**Background:** A robot's upper arm is a milled trough, 615 mm between the centres of its round ends. Its lid must close it against dust and against twist.

- Trough: the lid lies in a recess 142 mm wide with round ends, flush with the rim. The recess is cut as deep as the lid needs.
- Seats: 28 steel rings, 6 mm across, each over an M3 thread. They lie 66 mm from the middle line at a pitch of 51.25 mm, with one at each end. A soft gasket fills the space between.
- Twist: 62 N m, in a box whose walls enclose 140 × 66 mm.
- Motor: 60 mm square with sockets 10 mm deep toward the column. It is centred 540.6 mm from the column's axis, slides 2 mm either way, and stands 38 mm out of the top.
- Motor's cap: 102 × 84 mm, centred at 539 mm, with four M3 threads in its underside on 90 × 72 mm.
- Wiped with isopropanol; 40 a year.

This lid is a working wall of the arm. The twist puts 62,000 / (2 × 140 × 66) = 3.4 N/mm along its edges, or about 170 N on each screw. In the strips beside the motor's opening it makes a shear of only 3.4 × 142 / (2 × 31 × 3) = 2.6 MPa. Each strip takes 241 N, which also bends it over the opening's 97 mm: 241 × 48.5 / (3 × 31² / 6) = 24 MPa, about a tenth of the yield point of 6061-T6.

So the screws set the thickness. Their heads must lie flush, and an M3 countersink is 1.9 mm deep. A 3 mm plate keeps 1.1 mm under it; a 2 mm plate would keep almost nothing to clamp on the rings.

The opening for the motor is 97 × 79 mm. It leaves 8 mm or more round the motor for sliding it and for its cables, and a strip 31 mm wide on each side to carry the shear past. Its 20 mm corners leave metal for the cap's four screws, which come from below and so don't show.

The lid is milled from 6061-T6, with outline, opening and countersinks cut from above. It has 0.2 mm of play all round in its recess.

CAD program (FreeCAD, mm):

```python
"""Inner lid."""

import FreeCAD as App
import Part
from FreeCAD import Vector
from math import cos, radians, sin

BOTH = (-1, 1)
M3 = 3
M3_CLEAR = 3.4
INNER_LEN = 615
LINK_R = 73
LID_T = 3
LID_INSET = 2
LID_PLAY = 0.2
LID_SCREW_INSET = 7
LID_BAYS = 12
MOTOR_CAP_X = 539
MOTOR_CAP_L = 102
MOTOR_CAP_W = 84
CAP_WALL, CAP_ROOM_R, MOTOR_CAP_HOLES = 2.5, 20, (90, 72)


def four(pitches, at=(0, 0)):
    return [Vector(at[0] + i * pitches[0] / 2, at[1] + j * pitches[1] / 2, 0) for i in BOTH for j in BOTH]


def rim_place(x, r, bearing):
    """A place r out from the point x of a link's middle line."""
    return Vector(x + r * cos(radians(bearing)), r * sin(radians(bearing)), 0)


INNER_LID_RIM = ([rim_place(k * INNER_LEN / LID_BAYS, LINK_R - LID_SCREW_INSET, s * 90) for k in range(LID_BAYS + 1) for s in BOTH]
                 + [rim_place(0, LINK_R - LID_SCREW_INSET, 180), rim_place(INNER_LEN, LINK_R - LID_SCREW_INSET, 0)])


def drill(places, d, depth):
    return [Part.makeCylinder(d / 2, depth, p - Vector(0, 0, depth)) for p in places]


def countersink(places, m, clear, depth):
    sinks = [Part.makeCone(m / 2, 1.12 * m, 0.62 * m, p - Vector(0, 0, 0.62 * m)) for p in places]
    return drill(places, clear, depth) + sinks


def oblong(length, width, r, z0, z1, x=0, y=0):
    box = Part.makeBox(length, width, z1 - z0, Vector(x - length / 2, y - width / 2, z0))
    corners = [e for e in box.Edges if abs(e.Vertexes[0].Z - e.Vertexes[-1].Z) > 1e-6]
    return box.makeFillet(r, corners)


def hull(r, x1, z0, z1):
    """Two round ends joined by their tangents."""
    a, b = Vector(0, r, z0), Vector(x1, r, z0)
    c, d = Vector(x1, -r, z0), Vector(0, -r, z0)
    wire = Part.Wire([
        Part.Arc(a, Vector(-r, 0, z0), d).toShape(),
        Part.LineSegment(d, c).toShape(),
        Part.Arc(c, Vector(x1 + r, 0, z0), b).toShape(),
        Part.LineSegment(b, a).toShape(),
    ])
    return Part.Face(wire).extrude(Vector(0, 0, z1 - z0))


lid = hull(LINK_R - LID_INSET - LID_PLAY, INNER_LEN, -LID_T, 0)
motor_cap_room = oblong(MOTOR_CAP_L - 2 * CAP_WALL, MOTOR_CAP_W - 2 * CAP_WALL, CAP_ROOM_R, -LID_T, 0, MOTOR_CAP_X)
lid = lid.cut(motor_cap_room)
lid = lid.cut(countersink(INNER_LID_RIM, M3, M3_CLEAR, LID_T))
lid = lid.cut(drill(four(MOTOR_CAP_HOLES, (MOTOR_CAP_X, 0)), M3_CLEAR, LID_T))

result = lid
Part.show(result)
```
